The hollow beam of a hot-billet manipulator ends short of its wrist. This part carries the wrist from the beam's top. Origin: the wrist's axis, level with the beam's top; x points back along the beam.

- Beam: starts at x = 86, 100 mm wide, aluminium wall of 5 mm. A cable duct inside hangs from a screw at x = 92.
- Wrist: a U-shaped wall below, 13 mm thick and 37 mm high, with a round nose of 60 mm radius, open toward the beam.
- A stop bar hangs inside the wrist, x 26 to 56, y ±46.
- The turning spindle ends 2 mm below the part.
- Behind x = 290 a hood begins.
- Load: 34 N m of bending at the beam's end.
- The wrist must return to the same place after service. A heat shield may be added on top later.
- 60 a year; hot billets 280 mm ahead.

A flat bridge over both parts is the simplest carrier. I mill it from 15 mm 6061-T6 plate, from both sides: light at the end of a long arm, and thick enough to sink the screw heads. At the beam's end it is about 110 mm wide, so 34 N m gives 34,000 / (110 × 15² / 6) = 8 MPa.

The front follows the wrist's 60 mm nose. Behind it the plate tapers to 96 mm, inside the beam's edges, and runs back to x = 224. That gives 138 mm of seat on the beam.

Nine M5 screws in three rows hold it there, because the beam's wall offers only 5 mm of thread. Six M4 hold the wrist, two M5 the stop bar and one M4 the duct. Two 5 mm pin holes, 93 mm apart, bring the plate back to its place. Two more, 9 mm deep from below, at x = 33, y = ±53.5, do that for a wrist that is taken off the plate: its M4 screws sit in 4.5 mm holes, so by them alone it could come back 0.25 mm off either way. One takes a round pin and one a diamond pin, both 12 mm long and pressed in 7 mm. I ask the wrist's designer for two matching 5 mm holes, 6 mm deep, in the top of the wall, and for a gap of 0.5 mm between the wrist and the beam's end, so that only the pins place it.

Eight threaded holes from the top, 11 mm deep, wait for the heat shield. They are blind, so no scale falls onto the spindle.

CAD program (FreeCAD, mm):

```python
"""Tip plate."""

import math
import FreeCAD as App
import Part
from FreeCAD import Vector

BEAM_XS = (-736, 480)
WRIST_X = -822
DUCT_XS = (BEAM_XS[0], -453)
NOSE_R = 60
TIP_T = 15
TIP_TAPER = (77, 100)
TIP_TAIL = 224
TIP_TAIL_W = 96
BAND_WALL = 13
TIP_SPARE_HOLES, TIP_SPARE_PCD, TIP_SPARE_DEPTH, TIP_DOWELS_XY = ((-37, -10), (-37, 10)), 40, 11, ((190, 0), (100, -24))
WRIST_DOWEL_X = 33
CLEARANCE = {3: 3.4, 4: 4.5, 5: 5.5, 6: 6.6, 8: 9, 10: 11, 12: 13.5}
COUNTERBORE = {3: 6.5, 4: 8, 5: 10, 6: 11, 8: 15, 10: 18}
BOTH = (-1, 1)


def circle_of(d, count, start=0):
    angles = [math.radians(start + 360 * k / count) for k in range(count)]
    return [(d / 2 * math.cos(a), d / 2 * math.sin(a)) for a in angles]


def band_holes(nose_angle):
    return [*((x, j * (NOSE_R - BAND_WALL / 2)) for x in (0, 66) for j in BOTH), *(circle_of(2 * NOSE_R - BAND_WALL, 1, 180 + j * nose_angle)[0] for j in BOTH)]


def barrel(d, z0, z1, places):
    """Cylinders from z0 to z1 at each place."""
    return [Part.makeCylinder(d / 2, z1 - z0, Vector(x, y, z0)) for x, y in places]


def sunk(d, seat_z, places):
    """Clearance holes with counterbores."""
    return barrel(CLEARANCE[d], -1, TIP_T + 1, places) + barrel(COUNTERBORE[d], seat_z, TIP_T + 5, places)


def round_corners(shape, radius, x, y):
    """Round the upright edges at (x, y) and (x, -y)."""
    edges = [
        e for e in shape.Edges
        if e.BoundBox.ZLength > TIP_T - 0.01
        and abs(e.CenterOfMass.x - x) < 0.01
        and abs(abs(e.CenterOfMass.y) - y) < 0.01
    ]
    return shape.makeFillet(radius, edges)


half = [(0, NOSE_R), (TIP_TAPER[0], NOSE_R), (TIP_TAPER[1], TIP_TAIL_W / 2), (TIP_TAIL, TIP_TAIL_W / 2)]
corners = [Vector(x, y, 0) for x, y in half] + [Vector(x, -y, 0) for x, y in reversed(half)]
nose = Part.Arc(corners[-1], Vector(-NOSE_R, 0, 0), corners[0]).toShape()
sides = Part.makePolygon(corners)
plate = Part.Face(Part.Wire([nose] + sides.Edges)).extrude(Vector(0, 0, TIP_T))
plate = round_corners(plate, 10, TIP_TAPER[0], NOSE_R)
plate = round_corners(plate, 12, TIP_TAPER[1], TIP_TAIL_W / 2)
plate = round_corners(plate, 3, TIP_TAIL, TIP_TAIL_W / 2)

holes = []
holes += sunk(5, TIP_T - 5.5, [(TIP_TAIL - 12 - 52 * i, j * 36) for i in range(3) for j in (-1, 0, 1)])  # Tip plate screw
holes += sunk(4, TIP_T - 4.5, band_holes(7.5))  # Band screw
holes += sunk(5, TIP_T - 5.5, [(47, j * 40) for j in BOTH])  # Stop bar screw
holes += sunk(4, TIP_T - 8, [(DUCT_XS[0] + 6 - WRIST_X, 0)])  # Duct front screw
for dowel, depth in zip(TIP_DOWELS_XY, (TIP_T, 9)):
    holes += barrel(5, 0, depth, [dowel])
holes += barrel(5, 0, 9, [(WRIST_DOWEL_X, j * (NOSE_R - BAND_WALL / 2)) for j in BOTH])  # a round and a diamond pin place the wrist
for d, places in ((4, TIP_SPARE_HOLES), (6, circle_of(TIP_SPARE_PCD, 6))):  # spare threads for a heat shield
    holes += barrel(d, TIP_T - TIP_SPARE_DEPTH, TIP_T, places)

result = plate.cut(holes)
Part.show(result)
```
